- Heats a round flask from behind a soft glass-yarn bowl.
- 350 W, +5/−10%, at 230 V, when hot. Continuous duty at up to 530 °C.
- The bowl's back is a half-sphere of radius 69 mm. Heat it evenly from near the bottom to just below the equator.
- It is pulled into an insulating sleeve, Ø2 outside, 0.5 bore, which is sewn to that back. Turns must not overlap.
- Both ends must come out side by side at the rim, where the leads are.
- 4,000 a year.

Power fixes the resistance: 230²/350 = 151 Ω, with 144 to 168 Ω allowed. Space fixes the length. Sleeved turns 2.24 mm apart on a 70 mm radius, up to 88° from the bottom, take 13 m of cord.

Nickel-chromium 80/20 of Ø0.35 has an area of 0.0962 mm², so 13 m has 1.09 × 13/0.0962 = 147 Ω cold and about 153 Ω hot. That gives 346 W. The wire slips into the 0.5 mm bore, and its surface carries 2.4 W/cm², mild enough for long duty.

A single spiral would leave one end at the bottom, with a lead to bring back across the hot turns. So the wire is laid double. It starts from an S at the bottom, with bends of about 4.5 mm radius, and its two arms run outward side by side to neighbouring ends at the rim. It is wound on a bowl-shaped former; the stitches hold it, not its own spring.

The model, in FreeCAD:

```python
"""Element. Resistance wire, as it lies in its sleeve on the nest's back"""

from math import cos, radians, sin

import FreeCAD as App
import Part
from FreeCAD import Vector

FLASK_D = 131
RIB_H = 1
KNIT = 2
NEST_R = FLASK_D / 2 + 0.5 + RIB_H
WIRE, CORD_D, FIRST_TURN, TURNS, ELEMENT_TO = 0.35, 2, 4, 48, 88  # degrees up from the bowl's bottom
BED_R = NEST_R + KNIT + CORD_D


def cord_points():
    """Where the cord crosses the xz plane, left and right in turn. It is laid double from an S at the bottom, so both ends lie at the rim."""
    r, pitch = BED_R - CORD_D / 2, radians(ELEMENT_TO / TURNS)
    rows = [*((-1) ** k * k for k in range(TURNS - 1, FIRST_TURN - 1, -1)), 0, *(-(-1) ** k * k for k in range(FIRST_TURN, TURNS + 1))]
    return [Vector(r * sin(row * pitch), 0, -r * cos(row * pitch)) for row in rows]


d = WIRE

points = cord_points()
arcs = []
for k, (a, b) in enumerate(zip(points, points[1:])):
    # half circle on a-b, to -y and +y in turn
    top = (a + b) * 0.5 + Vector(0, -(-1) ** k * (b - a).Length / 2, 0)
    arcs.append(Part.Arc(a, top, b).toShape())
spiral = Part.Wire(arcs)

profile = Part.Wire([Part.makeCircle(d / 2, points[0], Vector(0, -1, 0))])
result = spiral.makePipeShell([profile], True, False)
Part.show(result)
```
